- The surface of a pull-out keyboard tray. A keyboard 450 x 150 and a mouse mat 250 x 180 lie on it side by side.
- Datum: the board's middle, x across, y towards the back.
- Side pieces stand 813 apart. Their bolts are at y = ±144 and their dowels at y = ±96, all 7.5 below the working surface.
- A back piece closes the rear edge, 192.5 behind the middle, with dowels at x = ±160 and screws at x = 0 and ±320.
- Of the tray's front, 206 shows beyond the cabinet's top when it is drawn out.
- Load: 100 N (about 10 kg), forearms included. A support lies 6 below the open tray and shouldn't be touched in normal use.
- Wrists rest on the front edge. 10,000 needed yearly.

Between its sides the board is an 813 span with a free front edge, so sag decides the thickness. For 15 mm MDF, 385 deep, 100 N gives 5 x 100 x 813³ / (384 x 3,000 x 108,300) = 2.2 mm. The board's own 3.5 kg adds 0.7 mm, perhaps 2 mm after years of creep. With the load spread, that stays within the 6 mm below; wrists pressing on the front edge alone are to be tested.

The panel is sawn, bored and painted. Both front edges have a 1.5 chamfer, because wrists lie there.

Everything that fixes it is kept off the working surface. Four cam bores open underneath, 12 deep, and take the sides' bolts through 8 mm holes in the ends. Two dowel holes in each end and two at the rear line up the frame. Three 2.8 mm pilots in the rear edge take the back piece's screws.

The part in CadQuery (millimetres):

```python
"""Tray board."""

import cadquery as cq

BOARD = 15
INSIDE = 868  # between the posts
TRAY_BOARD_D = 385
TRAY_EASE = 1.5  # the board's wrist edge
CAM_D = 15
CAM_DEEP = 12
CAM_B = 24
BOLT_BORE = 8
DOWEL_D = 6
EDGE_DEEP = 19
SLIDE_T = 12
SLIDE_GAP = SLIDE_T + 0.5  # between wall and tray; the slide fits 0.5 more or less
JOINT_SCREW_L = 35
PILOT = {3: 2, 4: 2.8, 7: 5}  # by the wood screw's diameter
SIDES = (-1, 1)
TRAY_W = INSIDE - 2 * SLIDE_GAP - 2 * BOARD


def pair(offset):
    return [(-offset, 0), (offset, 0)]


board = (
    cq.Workplane("XY")
    .box(TRAY_W, TRAY_BOARD_D, BOARD)
    .edges("|X")
    .edges("<Y")
    .chamfer(TRAY_EASE)
)

# cams, turned from the underside
cams = (
    cq.Workplane("XY", origin=(0, 0, -BOARD / 2))
    .rarray(TRAY_W - 2 * CAM_B, 2 * 144, 2, 2)
    .circle(CAM_D / 2)
    .extrude(CAM_DEEP)
)
board = board.cut(cams)

# bolts and dowels in the side edges
for s in SIDES:
    edge = cq.Workplane("YZ", origin=(s * TRAY_W / 2, 0, 0))
    bolts = edge.pushPoints(pair(144)).circle(BOLT_BORE / 2).extrude(-s * CAM_B)
    dowels = edge.pushPoints(pair(96)).circle(DOWEL_D / 2).extrude(-s * EDGE_DEEP)
    board = board.cut(bolts).cut(dowels)

# dowels and screws in the rear edge; the screws pass through the tray's back first
rear = cq.Workplane("XZ", origin=(0, TRAY_BOARD_D / 2, 0))
back_dowels = rear.pushPoints(pair(160)).circle(DOWEL_D / 2).extrude(EDGE_DEEP)
back_screws = (
    rear.pushPoints([(0, 0)] + pair(320))
    .circle(PILOT[4] / 2)
    .extrude(JOINT_SCREW_L + 1 - BOARD)
)
board = board.cut(back_dowels).cut(back_screws)

result = board
```
